Two guides, one at each side, keep a press slide upright over 80 mm of stroke at up to 65 strokes a minute. Positions are from the slide's axis and the guide's mid-height.

The cast-iron slide has a 90-degree ridge on each side, centred 62 mm behind the axis. Its root is 105 mm out and 44 mm wide, and it stands 16 mm high. At least 295 mm of it is always level with the guide.

The frame's seat lies 95 mm behind the axis and reaches from 165 mm below to 230 mm above mid-height. It has M12 threads 146 mm out, at heights of ±45 and ±135 mm. The frame's side wall is 168 mm out. Three M10 setting screws come through it, 54 mm back, at 0 and ±114 mm.

The leaning rod pushes the slide backward with 360 kN x 0.041 = 14.8 kN at worst, when it is screwed to its shortest. The fitter greases every shift and takes up wear. Dusty hall; 120 a year.

Iron on greased iron wears slowly and can be scraped to fit, so I mill the gib from continuously cast iron bar and scrape its vee to the slide.

The body is 65 x 59 x 330 mm. The load is light: each gib takes 7.4 kN on a flank 15 mm deep, less a grease groove of 3 x 220 mm, so 7,400 / (15 x 295 - 3 x 220) = 2.0 N/mm². The length is there to hold the slide straight.

The vee ends in a relief 10 mm wide, whose floor lies 6 mm beyond the ridge's tip, so only the flanks guide. The gib's face stands 1 mm off the slide for the same reason.

Four bolt holes are 14.5 mm for M12, so the setting screws can push the gib inward as it wears. It stands 3 mm off the side wall.

An M6 thread for a nipple in the front leads to a 5 mm gallery, and from there to a groove 3 mm wide in each flank. Everything is symmetrical about mid-height, so one part turned over serves the other side.

The model, in build123d:

```python
"""Gib. The left gib about the slide's axis; turned over, it is the right one."""

from build123d import *

RIGHT, LEFT = SIDES = (-1, 1)
GREASE_WAY = 5
NIPPLE_TAP = (6, 8)
SLIDE_Y = 105
VEE_X = 62
VEE_HALF = 22
VEE_RELIEF = 10
GIB_PLAY = 0.04
GIB_X, GIB_Y, GIB_L, GIB_EDGE, GIB_BOLT_Y, GIB_HOLE = (30, 95), 165, 330, 2, 146, 14.5
GIB_BOLTS = (-135, -45, 45, 135)
GIB_GROOVE, GIB_GROOVE_X, GIB_GALLERY = (3, 220, 11.5), 13, (135, 48)  # width, length, floor; from the vee's middle; y, depth
METRIC = {3: (0.5, 3.4, 5.5, 2, 2.4, (3.2, 7, 0.5)), 4: (0.7, 4.5, 7, 2.8, 3.2, (4.3, 9, 0.8)), 5: (0.8, 5.5, 8, 3.5, 4.7, (5.3, 10, 1)),
          6: (1, 6.6, 10, 4, 5.2, (6.4, 12, 1.6)), 8: (1.25, 9, 13, 5.3, 6.8, (8.4, 16, 1.6)), 10: (1.5, 11, 16, 6.4, 8.4, (10.5, 20, 2)),
          12: (1.75, 13.5, 18, 7.5, 10.8, (13, 24, 2.5)), 16: (2, 17.5, 24, 10, 14.8, (17, 30, 3)), 20: (2.5, 22, 30, 12.5, 18, (21, 37, 3)),
          24: (3, 26, 36, 15, 21.5, (25, 44, 4))}
CUT = Mode.SUBTRACT
ON = (Align.CENTER, Align.CENTER, Align.MIN)


def side(s, x, out, z, spin=0):
    """On the right or left side, so far out from the middle plane."""
    return Location((x, s * out, z), (-90 * s, 0, -s * spin))


def front(x, y, z):
    return Location((x, y, z), (0, -90, -90))


def lift(z):
    return Pos(0, 0, z)


GIB_NIPPLE = front(GIB_X[0], GIB_GALLERY[0], 0)


def outline(corners):
    """A polygon of (u, v) or (u, v, radius)."""
    points = [c[:2] for c in corners]
    if sum(a[0] * b[1] - a[1] * b[0] for a, b in zip(points, points[1:] + points[:1])) < 0:
        points.reverse()
    with BuildSketch() as sketch:
        Polygon(*points, align=None)
        for u, v, r in (c for c in corners if len(c) == 3):
            fillet(sketch.vertices().sort_by_distance((u, v, 0))[0], r)
    return sketch.sketch


def slot(a, b, w):
    with BuildSketch() as sketch:
        SlotCenterPoint(((a[0] + b[0]) / 2, (a[1] + b[1]) / 2), b, w)
    return sketch.sketch


def prism(sketch, z0, z1, at=Location(), mode=Mode.ADD):
    extrude(at * lift(z0) * sketch, amount=z1 - z0, dir=Plane(at).z_dir, mode=mode)


def block(xs, ys, zs, at=Location(), mode=Mode.ADD):
    with Locations(at * Pos(sum(xs) / 2, sum(ys) / 2, sum(zs) / 2)):
        Box(*(abs(b - a) for a, b in (xs, ys, zs)), mode=mode)


def disc(d, z0, z1, *places, mode=Mode.ADD):
    with Locations(*[p * lift(min(z0, z1)) for p in places or [Location()]]):
        Cylinder(d / 2, abs(z1 - z0), align=ON, mode=mode)


def drill(d, depth, *places):
    disc(d, -depth, 0, *places, mode=CUT)


def tap(m, depth, *places, through=False):
    """A metric thread; a blind one is drilled three pitches deeper."""
    drill(m, depth, *places)
    if not through:
        drill(round(m - METRIC[m][0] + 0.01, 1), depth + 3 * METRIC[m][0], *places)


def vee(s, y, depth):
    """The corners of the slide's 90 degree way, from its root at y."""
    return [(VEE_X + k * (VEE_HALF - d), s * (y + d)) for k, d in ((-1, 0), (-1, depth), (1, depth), (1, 0))]


GIB_FACE, GIB_ROOT = SLIDE_Y + 1, SLIDE_Y + GIB_PLAY
GIB_HOLES = [front(GIB_X[0], GIB_BOLT_Y, z) for z in GIB_BOLTS]
GIB_FEEDS = [side(RIGHT, VEE_X + s * GIB_GROOVE_X, -SLIDE_Y - GIB_GROOVE[2], 0) for s in SIDES]
GIB_FEED_L = GIB_GALLERY[0] - SLIDE_Y - GIB_GROOVE[2]

w, length, floor = GIB_GROOVE
with BuildPart() as part:
    block(GIB_X, (GIB_FACE, GIB_Y), (-GIB_L / 2, GIB_L / 2))
    chamfer(part.edges().filter_by(Axis.Z).group_by(Axis.Y)[-1], GIB_EDGE)
    prism(outline(vee(LEFT, GIB_ROOT, VEE_HALF - 1)), -GIB_L / 2, GIB_L / 2, mode=CUT)
    block((VEE_X - VEE_RELIEF / 2, VEE_X + VEE_RELIEF / 2), (SLIDE_Y, SLIDE_Y + VEE_HALF), (-GIB_L, GIB_L), mode=CUT)
    drill(GIB_HOLE, GIB_X[1] - GIB_X[0], *GIB_HOLES)
    # From the nipple a gallery feeds a groove in each flank
    tap(*NIPPLE_TAP, GIB_NIPPLE)
    drill(GREASE_WAY, GIB_GALLERY[1], GIB_NIPPLE)
    for feed in GIB_FEEDS:
        prism(slot((0, -length / 2), (0, length / 2), w), 0, floor, feed, CUT)
    drill(w, GIB_FEED_L, *GIB_FEEDS)

result = part.part
```
